A tall lab cabinet could be pulled over forwards, so two of these tie it to the wall behind. They also keep its air outlets clear of that wall.
- Cabinet side: flat steel back, with M4 screws on a vertical line 19 mm in from the cabinet's side, 17 and 39 mm below the top of the lid.
- Wall side: the wall's face is 70 mm behind the cabinet's back. One screw of up to 8 mm, driven straight back over the lid.
- Load: 70 N on each bracket, pulling cabinet and wall apart. This is what a 250 N push at the top leaves, with the door open, after the cabinet's own weight has held its share.
- The cabinet rolls through doorways with the brackets on; these leave 100 mm over the lid.
- Indoors, 800 a year.

One folded strip does both jobs: a flange on the cabinet, a web 70 mm deep, and an ear that stands up against the wall. It is S235 steel, 2 mm thick and 30 wide, laser cut, folded at a 2 mm inside radius, tumbled and powder coated.

The ear rises 44 mm over the lid, with its 9 mm hole at 30, where a driver reaches it from the front.

The weakest section is at the upper M4 hole, 47 mm below the wall screw. There 70 × 47 = 3,290 N·mm acts on (30 − 4.8) × 2²/6 = 16.8 mm³, which gives 196 MPa against a yield of 235. At 1.5 mm it would reach about 350 MPa and bend. One bracket alone, with about 140 N, would yield too, so both must be screwed to the wall.

The part in CadQuery (millimetres):

```python
"""Wall bracket, drawn lying down: x runs down from the top of the lid, z from the cabinet's back to the wall."""

import cadquery as cq

BASE_T = 2
LAP = 30
CLEAR = 4.8
CLEAR_M8 = 9
WALL_GAP, WALL_FLANGE, WALL_EAR, WALL_HOLE = 70, 50, 44, 30  # the ear and its hole stand so high over the lid
WALL_BRACKET_SPAN = 22

t = BASE_T
near = cq.selectors.NearestToPointSelector

part = (
    cq.Workplane("XZ")
    .polyline([
        (WALL_FLANGE, 0),
        (-t / 2, 0),
        (-t / 2, WALL_GAP - t),
        (-WALL_EAR, WALL_GAP - t),
        (-WALL_EAR, WALL_GAP),
        (t / 2, WALL_GAP),
        (t / 2, t),
        (WALL_FLANGE, t),
    ])
    .close()
    .extrude(LAP / 2, both=True)
)

# bends: inside radius t, outside radius 2 t
part = part.edges(near((t / 2, 0, t)) + near((-t / 2, 0, WALL_GAP - t))).fillet(t)
part = part.edges(near((-t / 2, 0, 0)) + near((t / 2, 0, WALL_GAP))).fillet(2 * t)

# screw holes in the flange
part = (
    part.copyWorkplane(cq.Workplane("XY", origin=(WALL_FLANGE / 2 + 3, 0, t)))
    .rarray(WALL_BRACKET_SPAN, 1, 2, 1)
    .hole(CLEAR, t)
)

# M8 hole in the ear
part = (
    part.copyWorkplane(cq.Workplane("XY", origin=(-WALL_HOLE, 0, WALL_GAP)))
    .pushPoints([(0, 0)])
    .hole(CLEAR_M8, t)
)

result = part
```
